Where a 7 mm encoder lead leaves a motor's cover, a rubber bush has to be pressed onto the cover and round the lead to keep out water jets. The cover's flat face is 21.4 mm wide and runs 18.1 mm up from its foot to a back that slopes away at 54 degrees to it; the lead stands square on the face 9.3 mm from the foot, between two 2.2 mm tapping screws 15 mm apart. The hood that bears this face is hollow, and its mouth under the flange is about 10 mm wide and runs from 2.8 to 15 mm up the face. The bush has a flange 12.4 mm wide and 1.5 mm thick, from 1.8 to 16.1 mm up the face, and a neck of 9.5 mm round the lead that rises 3.2 mm; make 20,000 a year for a place near 100 °C.

The clamp has to squeeze the rubber by a set amount, however hard its screws are driven. So it seats on the cover itself, and a recess 1.2 mm deep holds the 1.5 mm flange, which gives a fifth of squeeze on the rim, about 1 mm wide, that the flange covers round the hood's mouth. The recess is 0.3 mm wider than the flange on each side, since rubber needs room to bulge.

The plate is 3.2 mm thick, which leaves 2 mm over the recess, but only 0.7 mm at the recess's upper edge, where the sloping end comes close. Its middle hole narrows to 9 mm at the top and presses the 9.5 mm neck onto the lead. Two 2.5 mm holes clear the screws. The upper end is cut to the same slope as the cover's back, so the two run on flush.

I mould it in PBT-GF30, which stands the heat. Recess and holes all open along the tool's pull.

The part in FreeCAD (millimetres):

```python
"""Cable clamp. Moulding; z = 0 lies on the hood, y runs up the slope from the hood's foot."""

import math
import FreeCAD as App
import Part
from FreeCAD import Vector

BODY_LENGTH = 98.5
DRAFT = 1  # mouldings
FRAME_AT = 7.5
FRAME_LENGTH = 64
BRACKET_AT = FRAME_AT + FRAME_LENGTH
BRACKET_T = 4.5
COVER_AT = BRACKET_AT + BRACKET_T
COVER_DEPTH = BODY_LENGTH - COVER_AT
HOOD_FOOT = 30.3
HOOD_SLOPE = 25
HOOD_BACK, HOOD_BACK_SLOPE = 34.6, 29
HOOD_R = 0.6
CLAMP_WIDTH, CLAMP_T, CLAMP_FROM = 21.2, 3.2, 1.5
LEAD_ON_SLOPE = 9.3  # from the hood's foot to the lead and the clamp screws
CLAMP_SCREW_X = 7.5
CLAMP_CLEAR = 2.5
ENCODER_LEAD = 7
BUSH_WIDTH = 12.4
BUSH_TO = 16.1
BUSH_T = 1.5
BUSH_WALL = 1.25
BUSH_SQUEEZE, BUSH_ROOM = 0.2, 0.3  # share of its thickness; room to bulge


def tan(degrees):
    return math.tan(math.radians(degrees))


def polar(radius, degrees):
    return radius * math.cos(math.radians(degrees)), radius * math.sin(math.radians(degrees))


def face_placement(origin, normal):
    x_dir = Vector(-1, 0, 0)
    return App.Placement(origin, App.Rotation(x_dir, normal.cross(x_dir), normal, "ZXY"))


def rounded_rectangle(width, y_from, y_to, radius, z):
    x = width / 2 - radius
    low, high = y_from + radius, y_to - radius
    corners = [(x, low, 270), (x, high, 0), (-x, high, 90), (-x, low, 180)]
    arcs = [Part.makeCircle(radius, Vector(cx, cy, z), Vector(0, 0, 1), a, a + 90) for cx, cy, a in corners]
    edges = []
    for i, arc in enumerate(arcs):
        following = arcs[(i + 1) % 4]
        edges += [arc, Part.makeLine(arc.Vertexes[-1].Point, following.Vertexes[0].Point)]
    return Part.Wire(edges)


def drafted_block(width, y_from, y_to, radius, height):
    """Rounded block on z = 0 that narrows upwards by the draft."""
    inset = height * tan(DRAFT)
    bottom = rounded_rectangle(width, y_from, y_to, radius, 0)
    top = rounded_rectangle(width - 2 * inset, y_from + inset, y_to - inset, radius - inset, height)
    return Part.makeLoft([bottom, top], True, True)


HOOD_FACE = face_placement(Vector(0, HOOD_FOOT, 0), Vector(0, *polar(1, -HOOD_SLOPE)))  # its y runs up the slope
HOOD_BACK_FACE = face_placement(Vector(0, HOOD_BACK, COVER_DEPTH), Vector(0, *polar(1, HOOD_BACK_SLOPE)))
BUSH_NECK = ENCODER_LEAD + 2 * BUSH_WALL * (1 - BUSH_SQUEEZE)

back = HOOD_FACE.inverse() * HOOD_BACK_FACE
clamp = drafted_block(CLAMP_WIDTH, CLAMP_FROM, CLAMP_FROM + COVER_DEPTH, 2 * HOOD_R, CLAMP_T)
beyond = Part.makeBox(100, 100, 100, Vector(-50, -50, 0)).transformed(back.toMatrix())
clamp = clamp.cut(beyond)
rim = [
    e for e in clamp.Edges
    if e.CenterOfMass.z > CLAMP_T - 0.01 or e.CenterOfMass.y > LEAD_ON_SLOPE and 1 < e.CenterOfMass.z
]
clamp = clamp.makeFillet(HOOD_R, rim)

# recess for the bush's flange
recess = drafted_block(
    BUSH_WIDTH + 2 * BUSH_ROOM,
    -(BUSH_TO + BUSH_ROOM),
    BUSH_TO + BUSH_ROOM,
    2 * HOOD_R,
    BUSH_T * (1 - BUSH_SQUEEZE),
)
clamp = clamp.cut(recess)
clamp = clamp.cut(
    Part.makeCone(BUSH_NECK / 2 + CLAMP_T * tan(DRAFT), BUSH_NECK / 2, CLAMP_T, Vector(0, LEAD_ON_SLOPE, 0))
)
for x in (-CLAMP_SCREW_X, CLAMP_SCREW_X):
    clamp = clamp.cut(Part.makeCylinder(CLAMP_CLEAR / 2, CLAMP_T + 2, Vector(x, LEAD_ON_SLOPE, -1)))

result = clamp
Part.show(result)
```
